Three stacked drawers must never be open together. When a drawer moves out it lifts an upright bar, whose upper pin then blocks the next drawer. Two such bars stand one above the other.

Heights are from the lower pin's centre, with the bar down.
- Pins at 0 and 251.5, with 8 mm ends to be held in the bar.
- The upper bar's lower pin is at 272. The lower bar must lift it by that pin, with under 0.5 mm of lost motion.
- Guides: two 9 mm bushes at 40 and 210, with 15 mm flanges. Between flange and cabinet frame there is 3.4 mm.
- Lift: 10 in use, 12 at the stops. The bar falls by its own weight.
- Load: 250 N along the bar, when someone pulls on a second drawer. The drawers meet the pins inside the cabinet, 27 to 35 mm from the bar's face.
- 400 a year.

Laser-cut 5 mm mild steel, 20 wide, slides in a 5.4 mm gap with 0.4 to spare, and is heavy enough to fall back. The pins are plug-welded in, and bar and pins are zinc-plated together.

The upper pin sits in an 8.2 mm hole. The lower one sits in an open notch and stands 0.5 below the bar's end, so the bar underneath pushes on the pin itself. The top edge ends at 267.6, which is 0.4 under the next pin.

Two slots 9.5 wide run on the bushes. They allow the 12 mm lift and 1 mm more at each end. Beside them 10.5 × 5 mm of steel remains, which takes 250 N at 5 MPa in plain compression. Even if the bar were that narrow all along, it would buckle only above 3000 N.

Bending sets the thickness. The drawers push on the pins some 33.5 mm from the middle of the bar's thickness, so 250 N bends it with 8.4 N m. Next to the pins, on 20 × 5 mm, that is about 100 MPa. Beside the slots, on 10.5 × 5 mm, it is up to 190, if the bushes' flanges take none of it. Mild steel yields at 235. A 3 mm bar would suit the gap of 3.4, but it would see about 270 MPa next to the pins and up to 515 beside the slots, and stay bent.

So the gap has to grow to 5.4. The bushes' designer is asked to make the bushes and their screws 2 mm longer, and the pins' designer to make the 8 mm ends 5 mm long instead of 3.

The model, in CadQuery:

```python
"""Interlock bar, lying flat: heights run along Y from the lower pin's centre, and the thickness along Z."""

import cadquery as cq

LEVEL_PITCH = 272
BLADE_Z = 120
BLADE_NOSE = 9
LIFT_END = 12
BAR_W = 20
BAR_T = 5  # the drawers push on the pins to one side, which would bend 3 mm for good
BAR_PLAY = 0.4
BAR_GUIDES = (40, 210)
BAR_PIN_D = 10
BAR_SPIGOT = 8
BLADE_PLAY = 1.5
GUIDE_D = 9
LIFT_PIN_Z, BLOCK_PIN_Z = BLADE_Z + BLADE_NOSE + BAR_PIN_D / 2, BLADE_Z - BLADE_PLAY - BAR_PIN_D / 2
BAR_SPAN = LEVEL_PITCH + BLOCK_PIN_Z - LIFT_PIN_Z


def make_interlock_bar():  # its lower pin stands out of a notch, and the bar below pushes on it
    low, top = 0.5 - BAR_SPIGOT / 2, LEVEL_PITCH - BAR_SPIGOT / 2 - BAR_PLAY
    return (
        cq.Workplane("XY")
        .moveTo(0, (low + top) / 2)
        .rect(BAR_W, top - low)
        .extrude(BAR_T)
        .edges("|Z")
        .fillet(2)
        .pushPoints([(0, -BAR_SPIGOT / 2)])
        .slot2D(2 * BAR_SPIGOT + 0.2, BAR_SPIGOT + 0.2, 90)
        .cutBlind(BAR_T)
        .pushPoints([(0, z - LIFT_END / 2) for z in BAR_GUIDES])
        .slot2D(LIFT_END + 2 + GUIDE_D + 0.5, GUIDE_D + 0.5, 90)
        .cutBlind(BAR_T)
        .pushPoints([(0, BAR_SPAN)])
        .circle((BAR_SPIGOT + 0.2) / 2)
        .cutBlind(BAR_T)
    )


result = make_interlock_bar()
```
